The back of a coffee kiosk is closed by two doors, one above the other. The attendant opens them daily, and the cabinet behind must be ventilated. Design the door itself, without its fittings.

- Datum: x from the door's middle, z from the cabinet's lower edge.
- Opening: x ±365, z 0 to 867.5, where the other door begins.
- Hinge pins at x 363.5. Each door leaf has two 4 mm rivets at x 345.5, 36 apart, about z 160 and 710.
- Cam lock 19 mm with 16 mm flats, at x −338, z 435. Its cam turns 16.2 mm behind the door's outer face.
- A 120 mm fan at x 230, z 440 and an outlet filter at x −200, z 700, both with M4 screws on a 105 mm square.
- Earth wire on an M5 clinch stud at x 250, z 265, on bare metal.
- The upper door's interfaces are these, given half a turn in the plane of the doors.
- Flat against the lower door's inner face lie a ledge, up to z 61.5, and the deck's flange, from z 820.
- Indoors, public hall. Quantity: 240 a year.

A flat sheet 724 × 864 mm would flap, so both long edges are bent in by 14 mm over 740 mm of their height. The sheet is 1.5 mm DC01, laser cut, bent and powder coated. The earth wire's stud is pressed into its 5 mm hole before coating; its thread and a 15 mm ring round it on the inside are masked, as powder insulates. The door leaves 3 mm to each side of the opening, and 1.5 mm to the line where the other door begins.

Two 116 mm holes serve the fan and the outlet filter, each with four 4.5 mm holes for M4. The outlet lies 260 mm above the fan in the lower door and as far below it in the upper one, and always on the other side, so the air crosses the cabinet before it leaves.

The lock's hole has flats, 19.2 by 16.2 mm, so the barrel can't turn with the key. As the upper door's interfaces are only turned round, the same sheet makes both doors and needs one cutting program.

CAD program (FreeCAD, mm):

```python
"""Service door."""

import math
import FreeCAD as App
import Part
from FreeCAD import Vector

WIDTH = 1000  # the depth is the same
SKIN_LOW = 80
ROOF_LOW = 1815
SHEET, BEND_R, PLATE = 1.5, 1.5, 6
HALF = WIDTH / 2
RIVET_HOLE = 4.2
DOOR_EARTH = (250, 345)
PILLAR_EDGE = 365
MID_Z = (SKIN_LOW + ROOF_LOW) / 2  # the upper door is the lower one, given half a turn about this height
DOOR_GAP, DOOR_FLANGE = 3, 14
DOOR_HALF, DOOR_LOW, DOOR_TOP = PILLAR_EDGE - DOOR_GAP, SKIN_LOW + 2, MID_Z - DOOR_GAP / 2
HINGE_X = PILLAR_EDGE - DOOR_GAP / 2
HINGE_Z = (240, 790)
HINGE_HOLE = 18
HINGE_PITCH = 36
LOCK_X = -338
LOCK_Z = 515
DOOR_FLANGE_Z = (150, 890)
FAN_AT = (230, 520)
VENT_AT = (-200, 780)
FAN_HOLES = 105
THREAD = {1.6: (0.35, 1.8, 3.2, 1.3), 2: (0.4, 2.2, 4, 1.6), 2.5: (0.45, 2.9, 5, 2), 3: (0.5, 3.4, 5.5, 2.4), 4: (0.7, 4.5, 7, 3.2),
          5: (0.8, 5.5, 8, 4.7), 6: (1, 6.6, 10, 5.2), 8: (1.25, 9, 13, 6.8), 12: (1.75, 13.5, 18, 10.8)}
CLEAR = {m: row[1] for m, row in THREAD.items()}
SIDES = (-1, 1)


def block(x0, x1, y0, y1, z0, z1):
    return Part.makeBox(x1 - x0, y1 - y0, z1 - z0, Vector(x0, y0, z0))


def bent_block(half, y0, y1, z0, z1, r):
    """Block with its two upright edges at y1 rounded."""
    body = block(-half, half, y0, y1, z0, z1)
    edges = [e for e in body.Edges if e.BoundBox.ZLength > (z1 - z0) / 2 and e.CenterOfMass.y > (y0 + y1) / 2]
    return body.makeFillet(r, edges)


def circles(d, points, y=HALF, reach=2 * PLATE):
    """Cutters for round holes at x, z, through whatever lies within reach of y."""
    return [Part.makeCylinder(d / 2, 2 * reach, Vector(x, y - reach, z), Vector(0, 1, 0)) for x, z in points]


def hinge_holes(x, hinges):
    return [(x, z + s * HINGE_PITCH / 2) for z in hinges for s in SIDES]


def steel_door(low, top, flanges, hinges, lock_z, earth):
    """Drawn in its place at the rear of the kiosk: z is measured from the floor, 80 below the cabinet's lower edge, and the outer face lies at y = 500. The hinges are at +x, on the left as seen from outside."""
    door = block(-DOOR_HALF, DOOR_HALF, HALF - SHEET, HALF, low, top)
    corners = [e for e in door.Edges if e.BoundBox.YLength > SHEET / 2]
    door = door.makeFillet(2, corners)
    for s in SIDES:
        door = door.cut(block(s * DOOR_HALF - 5, s * DOOR_HALF + 5, HALF - 2 * PLATE, HALF + 2 * PLATE, flanges[0] - 2, flanges[1] + 2))

    outside = bent_block(DOOR_HALF, HALF - DOOR_FLANGE, HALF, flanges[0], flanges[1], BEND_R + SHEET)
    inside = bent_block(DOOR_HALF - SHEET, HALF - DOOR_FLANGE - 5, HALF - SHEET, flanges[0] - 5, flanges[1] + 5, BEND_R)
    door = door.fuse(outside.cut(inside)).removeSplitter()

    holes = circles(RIVET_HOLE, hinge_holes(HINGE_X - HINGE_HOLE, hinges))
    holes += circles(5, [earth])
    lock = lock_section(19.2, 16.2).translated(Vector(LOCK_X, HALF - 3, lock_z))
    holes.append(lock.extrude(Vector(0, 6, 0)))
    return door.cut(holes)


def make_service_door():
    """The lower one; turned over it is the upper one."""
    door = steel_door(DOOR_LOW, DOOR_TOP, DOOR_FLANGE_Z, HINGE_Z, LOCK_Z, DOOR_EARTH)
    openings = circles(2 * 58, [FAN_AT, VENT_AT])
    for x, z in (FAN_AT, VENT_AT):
        openings += circles(CLEAR[4], [(x + i * FAN_HOLES / 2, z + k * FAN_HOLES / 2) for i in SIDES for k in SIDES])
    return door.cut(openings)


def lock_section(d, flats):
    r, h = d / 2, flats / 2
    w = math.sqrt(r ** 2 - h ** 2)
    a, b, c, e = Vector(w, 0, -h), Vector(w, 0, h), Vector(-w, 0, h), Vector(-w, 0, -h)
    return Part.Face(Part.Wire([
        Part.Arc(a, Vector(r, 0, 0), b).toShape(),
        Part.LineSegment(b, c).toShape(),
        Part.Arc(c, Vector(-r, 0, 0), e).toShape(),
        Part.LineSegment(e, a).toShape(),
    ]))


result = make_service_door()
Part.show(result)
```
